Two handles, one at each end, hang a basket in an ultrasonic tank and serve to lift it out. Distances are from the tank's centre, depths from the top of its rim.

- Tank wall: 75 mm out at 9 mm deep, closing in by 2 degrees below. Floor: 70 mm deep, never touched, as it vibrates.
- Rim: flat from 80 to 83 mm out; outer edge at 88 mm, reaching 4.3 mm deep. The case wall below is 80.5 mm out.
- Basket hoop: 2.8 mm stainless 304 wire, centre 69 mm out, 19.5 mm deep.
- Basket end: flat stainless sheet, 0.5 mm thick, perforated with 3 mm holes at 4 mm pitch where the legs lie, its outer face running from 67.6 mm out at 19.5 mm deep to 59.2 mm out at 59 mm deep.
- The handles centre the basket lengthways, so that they drop past the rim freely.
- The lid's lip, 87 to 88 mm out, lies level on them.
- Fingers need 10 mm between grip and case. Nothing beyond 105 mm out.
- Load: 10 N, at worst all on one handle.
- Detergent, 70 °C.
- 40,000 a year.

One bent wire can support, centre and lift the basket. Each handle is a loop of 2.8 mm stainless steel 304 with two legs 50 mm apart. It matches the hoop's wire, so both heat evenly in resistance welding. All ten bends have the same inside radius, one wire diameter, so one bending tool serves.

From the bottom, each leg lies against the basket's sloping end, where it is welded to the three bridges of metal between the holes it crosses. It ends 17 mm above the tank's floor. It then swings out at 30 degrees, as a lead-in, and rises upright against the outside of the hoop for a second weld.

The upright part has about 1.1 mm of play to the tank wall. The hook has 2.6 mm to the rim's edge, so the leg meets the wall before the hook can catch the rim.

The wire crosses the rim level, which gives the lid a straight seat, and drops outside to a crossbar 16 mm down. The bar is the grip, 10 mm clear of the case.

Lifted at mid-bar, 10 N x 50 mm / 4 = 125 N mm, over 2.16 mm³, gives 58 MPa, far below yield.

The model, in build123d:

```python
"""Basket handle. Z is the height above the bench; the top of the tank's rim is at RIM_Z."""

from math import radians, tan
from build123d import *

RIM_Z = 195.5
WIRE, WIRE_R = 2.8, 4.2
HOOK_X, HOOK_W, HOOK_DROP = 92, 50, 16
RING_W = 138
RING_Z = 176
GUIDE_Z, GUIDE_SLOPE, LEG_Z = 166, 30, 143  # the handles' legs lead in and centre the basket, so that the hooks clear the rim
TRAY_SLOPE = 12
TRAY_LEAN = tan(radians(TRAY_SLOPE))
GUIDE_X = RING_W / 2 + WIRE
KNEE_Z = GUIDE_Z - (WIRE + (RING_Z - GUIDE_Z) * TRAY_LEAN) / (tan(radians(GUIDE_SLOPE)) - TRAY_LEAN)  # from here down the leg lies on the tray
HOOK_SIDE = [*[(RING_W / 2 - (RING_Z - z) * TRAY_LEAN, z) for z in (LEG_Z, KNEE_Z)], (GUIDE_X, GUIDE_Z),
             (GUIDE_X, RIM_Z + WIRE / 2), (HOOK_X, RIM_Z + WIRE / 2), (HOOK_X, RIM_Z - HOOK_DROP)]
HOOK = [(x, -HOOK_W / 2, z) for x, z in HOOK_SIDE] + [(x, HOOK_W / 2, z) for x, z in HOOK_SIDE[::-1]], WIRE_R, WIRE


def bent_wire(corners, radius, diameter):
    with BuildPart() as wire:
        with BuildLine() as path:
            FilletPolyline(*corners, radius=radius)
        with BuildSketch(Plane(corners[0], z_dir=Vector(corners[1]) - Vector(corners[0]))):
            Circle(diameter / 2)
        sweep(path=path.wire())
    return wire.part


result = bent_wire(*HOOK)
```
